Between a drone's flat top deck and its 75 g battery, about 60 x 30 mm underneath, goes a seat that stops the battery from creeping under its strap and holds it off the screw heads around. Measured from the deck's centre, button heads 1.3 mm high and 3.5 mm across stand 14.1 mm out on both axes, and taller heads of 2 mm stand at (±6.4, -29.9) mm. The strap's slots begin 8.3 mm to either side, and 2,000 seats a year are needed.

Grip and a little give are wanted, so this is silicone. A flat shape lets it be die-cut from sheet and stuck down.

The thickness follows from the screw heads: 3 mm holds the battery 1 mm above the tallest of them. A strap pull of 20 N acts down both sides of the battery, so 40 N bears on about 170 mm². The pressure is 0.24 MPa, which squeezes silicone with a modulus of about 2.5 MPa by some 0.3 mm, so about 0.7 mm of the gap remains.

Its width of 16 mm just fits between the strap slots. Its length of 18.6 mm ends 3 mm short of the button heads fore and aft. The corners are cut off and rounded by 2.5 mm, so they have less tendency to peel. A 9.6 mm hole in the middle saves some mass.

CAD program (build123d, mm):

```python
"""Battery pad."""

from build123d import *

PAD_T, PAD_W, PAD_L, PAD_END, PAD_SIDE, PAD_R, PAD_BORE = 3, 16, 18.6, 5.6, 8.8, 2.5, 9.6


def flip(points):
    """The same points on the other side, in the opposite order."""
    return [(-x, y) for x, y in reversed(points)]


def both(*points):
    return [*points, *flip(points)]


PAD_OUTLINE = both((PAD_END / 2, -PAD_L / 2), (PAD_W / 2, -PAD_SIDE / 2), (PAD_W / 2, PAD_SIDE / 2), (PAD_END / 2, PAD_L / 2))

with BuildPart() as pad:
    with BuildSketch() as plan:
        Polygon(*PAD_OUTLINE, align=None)
        fillet(plan.vertices(), PAD_R)
        Circle(PAD_BORE / 2, mode=Mode.SUBTRACT)
    extrude(amount=PAD_T)

result = pad.part
```
